- Joins a side grip to a buffet pot that is carried full. Two per pot, 8,000 a year.
- Datum: the centre of a small stainless mounting plate on the pot's wall, on its outer face.
- Grip: a stainless bar, 20 mm in diameter at its middle, lying level and parallel to the wall. Its centre is 50 mm out and 28 mm up.
- The pot's rim juts out 12 mm past the plate's face, 24 mm above the datum. Fingers pass between rim and grip, on both sides of the stem.
- Load: 70 N upwards at the grip.
- In full view, handled with wet hands, washed daily.

The load is a cantilever: 70 N at 50 mm is 3.5 N·m at the plate. A flat bar of 304 stainless, 14 mm wide and 6 mm thick, has a section modulus of 84 mm³ and sees 42 MPa. That is well inside its strength, and it is the same metal as its neighbours, so it can be TIG welded at both ends.

The bar leaves the plate straight for 8 mm, which gives the weld a square foot. It then bends up through 38° on a 20 mm centreline radius and runs straight for 28 mm, so that its end meets the grip square on. This path stays well below the rim.

At 14 mm wide it takes little of the grip's length, so there is room for fingers on each side. The bar's edges have a 1 mm radius for the hand. Bending flat bar needs one simple tool.

The model, in CadQuery:

```python
"""Stem."""

from math import cos, radians, sin
import cadquery as cq

STEM_W, STEM_T, STEM_FOOT, STEM_BEND_R, STEM_ANGLE, STEM_RISE = 14, 6, 8, 20, 38, 28


def bend_point(angle):
    a = radians(angle)
    return (STEM_FOOT + STEM_BEND_R * sin(a), STEM_BEND_R * (1 - cos(a)))


def stem_path():
    return (
        cq.Workplane("XZ")
        .lineTo(STEM_FOOT, 0)
        .threePointArc(bend_point(STEM_ANGLE / 2), bend_point(STEM_ANGLE))
        .polarLine(STEM_RISE, STEM_ANGLE)
        .wire()
    )


profile = cq.Sketch().rect(STEM_W, STEM_T).vertices().fillet(1)

stem = cq.Workplane("YZ").placeSketch(profile).sweep(stem_path())

result = stem
```
